Bags arrive on 60 mm rollers at a pitch of 102 mm. A gripper's forks reach in between the rollers and lift the bag from below, and your part is one finger of a fork.

Take the fork's swing axis as datum, with the fork shut. The bag's underside is 263 mm below it. The finger hangs in line with the axis and must support the bag to about 190 mm inwards, where the opposite fork takes over. A bar 215 mm below it, and a bar or a guide plate 120 mm below it, tie the row together on the outside, 7 mm out from the axis. The bars are 25 mm high. Their M6 screws come from outside.

A 40 kg bag rests on fourteen fingers. Allow double its weight for sudden stops, and assume it all acts at the tip. Fingers rub on bags and get hosed down. We use 5,600 a year.

Between the rollers there is a gap of 42 mm. A 14 mm square bar leaves 14 mm on each side, room for a gripper that comes down slightly off its place.

Double weight is 785 N, or 56 N a tine. At 190 mm that makes 10.6 N m. The weakest place is the lower screw hole, where 8 mm of width is left: 41 MPa, well within stainless 304, which also stands the hosing.

One bend in square bar makes the whole shape, with no weld at the corner to crack or catch a bag. The inner radius is 15 mm. The upright starts at 105 mm, just above the upper bar, and the foot's top lies at 263 mm. Both holes are tapped M6 right through, so no nuts stick out on the bag's side.

A tip with sharp edges can slit a bag as the fork slides out from under it, and cut a hand that cleans it. So the two edges across the tip, which the bag slides off, are rounded to 3 mm. All the others are rounded to 0.5 mm: the bar's four long edges, two of which the bag lies on, the sides of the tip and the upper end. With 3 mm on the sides of the tip as well, the roundings would meet in a sharp ridge at each corner.

The part in CadQuery (millimetres):

```python
"""Tine."""

import cadquery as cq

TINE_W = 14
TINE_TOP = 105
TINE_DROP = 270
TINE_REACH = 190
TINE_BEND = 22
TINE_TIP, TINE_EDGE = 3, 0.5  # radii on the two edges across the tip, and on all the others
BAR_DROPS = (120, 215)
BAR_SCREW = 6

h = TINE_W / 2
part = (
    cq.Workplane("XY", origin=(0, 0, -h))
    .moveTo(h, -TINE_TOP)
    .lineTo(-h, -TINE_TOP)
    .lineTo(-h, TINE_BEND - TINE_DROP)
    .tangentArcPoint((-TINE_BEND, h - TINE_DROP), relative=False)
    .lineTo(TINE_TIP - TINE_REACH, h - TINE_DROP)
    .tangentArcPoint((-TINE_REACH, h - TINE_DROP - TINE_TIP), relative=False)
    .lineTo(-TINE_REACH, -h - TINE_DROP + TINE_TIP)
    .tangentArcPoint((TINE_TIP - TINE_REACH, -h - TINE_DROP), relative=False)
    .lineTo(-TINE_BEND, -h - TINE_DROP)
    .tangentArcPoint((h, TINE_BEND - TINE_DROP), relative=False)
    .close()
    .extrude(TINE_W)
    .edges("<Z or >Z or >Y")
    .fillet(TINE_EDGE)  # both sides all round, and the upper end
)

bar_screws = (
    cq.Workplane("YZ")
    .pushPoints([(-drop, 0) for drop in BAR_DROPS])
    .circle(BAR_SCREW / 2)
    .extrude(TINE_W, both=True)
)

result = part.cut(bar_screws)
```
